Two of these carry a flat antenna in front of its tilting axis, one on each side; 10 a year. Take the axis as origin, x forward, y up.

At the origin the arm sits on a hub with a 28 mm nose, fixed by six M4 on a 38 mm circle, first at 0. In front, the antenna's rail lies against x = 104, with M4 threads at y = 97 and 206 that take 16 mm cap screws from behind. At 225 degrees hangs a counterweight. Its slot is 12.8 mm wide, 33 mm long and 15 mm deep, and opens 114 mm from the axis. Two 4 mm pins cross it 121 mm out, 6.3 mm to each side of the centre line.

Antenna and test gear weigh 2.8 kg, centred near (120, 142). One arm alone may see the drive's peak of 11.8 N m. Keep it light, since its weight has to be balanced.

The three fixing points form a long triangle, so the arm is a flat frame along its edges, with windows between. It is laser cut from 12.7 mm 6061-T6, and the bores and edge holes are then machined.

The thickness fits the counterweight's 12.8 mm slot and gives the 7 mm screw heads a full seat on the edge. Rolled plate can run a few tenths over, and the tongue is then milled down to 12.7 mm. The bars are 10 mm wide. If a single bar had to take all 11.8 N m in bending, it would see 11,800 / (12.7 × 10² / 6) = 56 MPa, and 11,800 / (8.2 × 10² / 6) = 86 MPa where the lower rail screw's 4.5 mm hole crosses it. 6061-T6 yields at about 240 MPa, so the frame has plenty in hand.

Round the hub a 48 mm wide band stays solid and leaves 2.7 mm outside the M4 holes. The window narrows toward the top, so a 7.5 mm cut behind the upper rail hole makes room for the screw's head. The tail ends in a tongue 26 mm wide and 14 mm long, which carries the two pin holes.

CAD program (CadQuery, mm):

```python
"""Arm. x is forward and y up."""

import math
import cadquery as cq

clear = {3: 3.4, 4: 4.5, 5: 5.5, 6: 6.6, 8: 9.0, 12: 13.0}
hub_nose_d = 28
hub_pcd = 38
arm_t = 12.7
arm_bar = 10
arm_hub_r = 25
arm_spoke = 24
arm_fillet = 4
arm_front, arm_high, arm_low = 104, 235, 72
tail_angle, tail_r, tail_w, tongue_l, weight_pin = 225, 114, 26, 14, (6.3, 7)
rail_screws, rail_head_d = (97, 206), 7.5


def cos(angle):
    return math.cos(math.radians(angle))


def sin(angle):
    return math.sin(math.radians(angle))


def turned(point, angle):
    return (point[0] * cos(angle) - point[1] * sin(angle), point[0] * sin(angle) + point[1] * cos(angle))


def circle_of(pcd, count, start=0):
    return [turned((pcd / 2, 0), start + 360 * k / count) for k in range(count)]


hub_holes = circle_of(hub_pcd, 6)


def on_tail(across, out):
    return turned((tail_r + out, across), tail_angle)


arm_corners = [(arm_front, arm_low), (arm_front, arm_high), on_tail(-tail_w / 2, 0), on_tail(tail_w / 2, 0)]
arm_slope = math.degrees(math.atan2(arm_high - arm_corners[2][1], arm_front - arm_corners[2][0]))
arm_pins = [on_tail(side * weight_pin[0], weight_pin[1]) for side in (-1, 1)]


def arm_blank():
    spoke = (
        cq.Workplane("XY")
        .transformed(rotate=(0, 0, arm_slope))
        .rect(2 * arm_spoke, 200)
        .extrude(arm_t)
    )
    tail = (
        cq.Workplane("XY")
        .transformed(offset=(*on_tail(0, 0), 0), rotate=(0, 0, tail_angle))
        .rect(2 * arm_bar + 4, 100)
        .extrude(arm_t)
    )
    windows = (
        cq.Workplane("XY")
        .polyline(arm_corners)
        .close()
        .offset2D(-arm_bar, "intersection")
        .extrude(arm_t)
        .cut(spoke)
        .cut(tail)
        .edges("|Z")
        .fillet(arm_fillet)
    )
    outline = [*arm_corners[:3], on_tail(-tail_w / 2, tongue_l), on_tail(tail_w / 2, tongue_l), arm_corners[3]]
    return (
        cq.Workplane("XY")
        .polyline(outline)
        .close()
        .extrude(arm_t)
        .union(cq.Workplane("XY").circle(arm_hub_r).extrude(arm_t))
        .cut(windows)
    )


arm = arm_blank()
for d, points in ((hub_nose_d, [(0, 0)]), (clear[4], hub_holes), (4, arm_pins)):
    arm = arm.cut(cq.Workplane("XY").pushPoints(points).circle(d / 2).extrude(arm_t))

rail_holes = (
    cq.Workplane("YZ", origin=(arm_front, 0, arm_t / 2))
    .pushPoints([(y, 0) for y in rail_screws])
    .circle(clear[4] / 2)
    .extrude(-(arm_bar + 1))
)
rail_head = (
    cq.Workplane("YZ", origin=(arm_front - arm_bar, rail_screws[1], arm_t / 2))
    .circle(rail_head_d / 2)
    .extrude(-2 * arm_bar)
)

result = arm.cut(rail_holes).cut(rail_head)
```
